- This is the long closed side of a control cabinet, 1,220 mm long and 1,000 mm high, that stands on a machine's steel deck. It carries the switchgear.
- Positions run from the lower front corner: along, then up.
- Deck: M8 threads 50, 460 and 1,190 mm along, 32 mm inside the wall's outer face.
- Front wall, and a hood that forms roof, slope and rear: 2 mm sheet, both ending against this wall's inner face. The slope cuts the top rear corner by 275 mm at 45°.
- Switchgear plate: 28 kg loaded, with 6.6 mm holes at 510 and 1,150 along, 90 and 710 up. Its back lies 22 mm inside the wall's outer face.
- Filter fan: 118 mm square body, centre at 140 along and 800 up, M4 holes on a 136 mm square.
- Dusty hall; hands touch the outer corners.
- Yearly need: 150.

The plate's 28 kg puts about 70 N on each of its four fixings, so 2 mm DC01 sheet is enough, the same as the sheets it is welded to. It is laser-cut to the cabinet's side profile with the sloped corner.

One bend forms the foot: a flange that reaches 43 mm in from the outer face. Its three 9 mm holes sit 32 mm in, which leaves 6.5 mm of sheet beyond them and room for an M8 head beside the wall. The flange stops 4 mm short of each end, so it clears the front wall and the hood by 2 mm. This leaves a slit 2 mm wide and 4 mm high at each lower corner, between the wall's edge and the deck, which would let dust in to the switchgear if it stayed open. Both slits are therefore filled with sealant from outside when the cabinet is bolted down, and afresh whenever it has been lifted off the deck.

Four 8.7 mm holes take pressed-in M6 stand-offs, 22 mm long. The fan gets a 120 mm square window and four 5.4 mm holes for M4 clinch nuts, since 2 mm sheet is too thin for a good thread.

The outer edges at the cabinet's corners have a 0.3 mm break, made before the powder coat.

The model, in CadQuery:

```python
"""Far wall, seen from outside. The brief's lower front corner is at x = 360, y = 250; along runs towards -x, up towards +y, and the inside is at -z."""

import cadquery as cq

CLEAR = {3: 3.4, 4: 4.5, 5: 5.5, 6: 6.6, 8: 9, 10: 11, 12: 13.5, 16: 17.5}
DECK_TOP = 250
EDGE_BREAK = 0.3  # on the cut edges of plates and walls that are too large or too thin to tumble, and are deburred at the bench before the powder
SHEET, BEND_R = 2, 2
BEND = SHEET + BEND_R
CABINET_FRONT, CABINET_REAR, CABINET_HALF, ROOF, SLOPE = -360, 860, 195, 1250, 275
WALL_FLANGE, WALL_BOLT_X, WALL_BOLT_Y = 43, (-310, 100, 830), 163
FAN_HOLE = 120
FAN_BOLTS = 136
SIDE_FAN = (-220, 1050)
PLATE_X = (130, 810)
PLATE_Z = (320, 980)
PLATE_EDGE = 20
CLINCH_HOLE, STANDOFF_D = 5.4, {4: 7.1, 6: 8.7}

low = DECK_TOP + BEND
FAR_FAN = (-SIDE_FAN[0], SIDE_FAN[1], 0)
PLATE_CENTRE = (-sum(PLATE_X) / 2, sum(PLATE_Z) / 2, 0)

sheet = (
    cq.Workplane("XY")
    .polyline([
        (-CABINET_FRONT, ROOF),
        (SLOPE - CABINET_REAR, ROOF),
        (-CABINET_REAR, ROOF - SLOPE),
        (-CABINET_REAR, low),
        (-CABINET_FRONT, low),
    ])
    .close()
    .extrude(-SHEET)
    .faces(">Z").edges("not <Y").chamfer(EDGE_BREAK)
)

# The slit that stays open at each end of the flange is filled with sealant when the cabinet is bolted down
flange = (
    cq.Workplane("YZ", origin=(BEND - CABINET_REAR, 0, 0))
    .moveTo(low + 1, 0)
    .lineTo(low, 0)
    .tangentArcPoint((DECK_TOP, -BEND), relative=False)
    .lineTo(DECK_TOP, -WALL_FLANGE)
    .lineTo(DECK_TOP + SHEET, -WALL_FLANGE)
    .lineTo(DECK_TOP + SHEET, -BEND)
    .tangentArcPoint((low, -SHEET), relative=False)
    .lineTo(low + 1, -SHEET)
    .close()
    .extrude(CABINET_REAR - CABINET_FRONT - 2 * BEND)
)

wall_bolts = (
    cq.Workplane("XZ", origin=(0, DECK_TOP, 0))
    .pushPoints([(-x, WALL_BOLT_Y - CABINET_HALF) for x in WALL_BOLT_X])
    .circle(CLEAR[8] / 2)
    .extrude(-SHEET)
)

standoffs = (
    cq.Workplane("XY", origin=PLATE_CENTRE)
    .rarray(PLATE_X[1] - PLATE_X[0] - 2 * PLATE_EDGE, PLATE_Z[1] - PLATE_Z[0] - 2 * PLATE_EDGE, 2, 2)
    .circle(STANDOFF_D[6] / 2)
    .extrude(-SHEET)
)

window = (
    cq.Workplane("XY", origin=FAR_FAN)
    .box(FAN_HOLE, FAN_HOLE, 3 * SHEET)
    .edges("|Z").fillet(2)
)

fan_screws = (
    cq.Workplane("XY", origin=FAR_FAN)
    .rarray(FAN_BOLTS, FAN_BOLTS, 2, 2)
    .circle(CLINCH_HOLE / 2)
    .extrude(-SHEET)
)

result = (
    sheet.union(flange)
    .cut(wall_bolts)
    .cut(standoffs)
    .cut(window)
    .cut(fan_screws)
)
```
